A gloved thumb turns this part to set a pipette's volume, against detents of 12 N·mm, and presses it 0.5 mm with up to 4 N to start a dose. It sits on the shoulder of a Ø3.5 encoder shaft, which rises 4.7 mm above that seat with a flat 0.75 mm from its axis, and it turns inside a well of Ø11.1 in a larger wheel, whose floor lies 1 mm below the seat and whose rim stands 0.7 mm above it. It is wiped with 70% ethanol, and 5,000 are made a year.

Size is set by the well: Ø10.7 over the grip ribs leaves 0.2 mm all round. At that radius 12 N·mm takes 2.2 N at the rim, which ten ribs standing 0.3 mm proud let a glove hold. A height of 6.2 mm lifts most of the knob clear of the wheel, and pressing it still leaves 0.5 mm above the well's floor.

It is an ABS moulding, parted at its lower rim so that no line crosses the grip. At its mouth the bore is 0.1 mm clear of the shaft and its flat. Three small ribs, one on the flat and two on the round, are crushed by 0.1 mm as the knob is pushed on. They take up the tolerance of both parts, so it sits without play and needs no glue. A ring-shaped recess underneath, 1.8 mm deep, thins the solid hub. The roof over the shaft is 1.5 mm.

CAD program (CadQuery, mm):

```python
"""Knob."""

import math

import cadquery as cq

FINE = 0.5
CRUSH_RIB = 0.8
CRUSH = 0.1
KNOB = 10.5
KNOB_HEIGHT = 6.2
KNOB_Z = 115
INNER_SHAFT = 3.5
INNER_TOP = 119.7
INNER_FLAT = 0.75


def turned(*points):
    """A round body about Z from its (radius, height) outline."""
    return cq.Workplane("XZ").polyline(points).close().revolve(360, (0, 0, 0), (0, 1, 0))


def ribbed_bore(diameter, flat, depth):
    """The hole for a flatted shaft, with three crush ribs."""
    reach = CRUSH_RIB / 2 - CRUSH
    r = diameter / 2 + 0.1
    x = flat + 0.1
    y = math.sqrt(r**2 - x**2)
    bore = (
        cq.Workplane("XY")
        .moveTo(x, -y)
        .lineTo(x, y)
        .threePointArc((-r, 0), (x, -y))
        .close()
        .extrude(depth, taper=FINE)
    )
    flat_rib = cq.Workplane("XY").center(flat + reach, 0).circle(CRUSH_RIB / 2).extrude(depth)
    round_ribs = (
        cq.Workplane("XY")
        .polarArray(diameter / 2 + reach, 120, 120, 2)
        .circle(CRUSH_RIB / 2)
        .extrude(depth)
    )
    return bore.cut(flat_rib).cut(round_ribs)


def ribbed_dome(diameter, height, slope, corner, ribs):
    """A tapered knob with a rounded shoulder and grip ribs."""

    def profile(rib):
        r = diameter / 2 - 0.3 + rib
        outline = (
            cq.Sketch()
            .polygon([(rib, 0), (r, 0), (r - slope, height - rib), (rib, height - rib), (rib, 0)])
            .vertices(">XY")
            .fillet(corner)
            .reset()
        )
        return cq.Workplane("XZ").placeSketch(outline)

    dome = profile(0).revolve(360, (0, 0, 0), (0, 1, 0))
    blade = profile(0.3).extrude(0.45, both=True)
    for i in range(ribs):
        dome = dome.union(blade.rotate((0, 0, 0), (0, 0, 1), i * 360 / ribs))
    return dome


result = (
    ribbed_dome(KNOB + 0.2, KNOB_HEIGHT, 1, 1.2, 10)
    .cut(turned((2.8, 0), (4, 0), (3.75, 1.8), (2.85, 1.8)))
    .cut(ribbed_bore(INNER_SHAFT, INNER_FLAT, INNER_TOP - KNOB_Z))
)
```
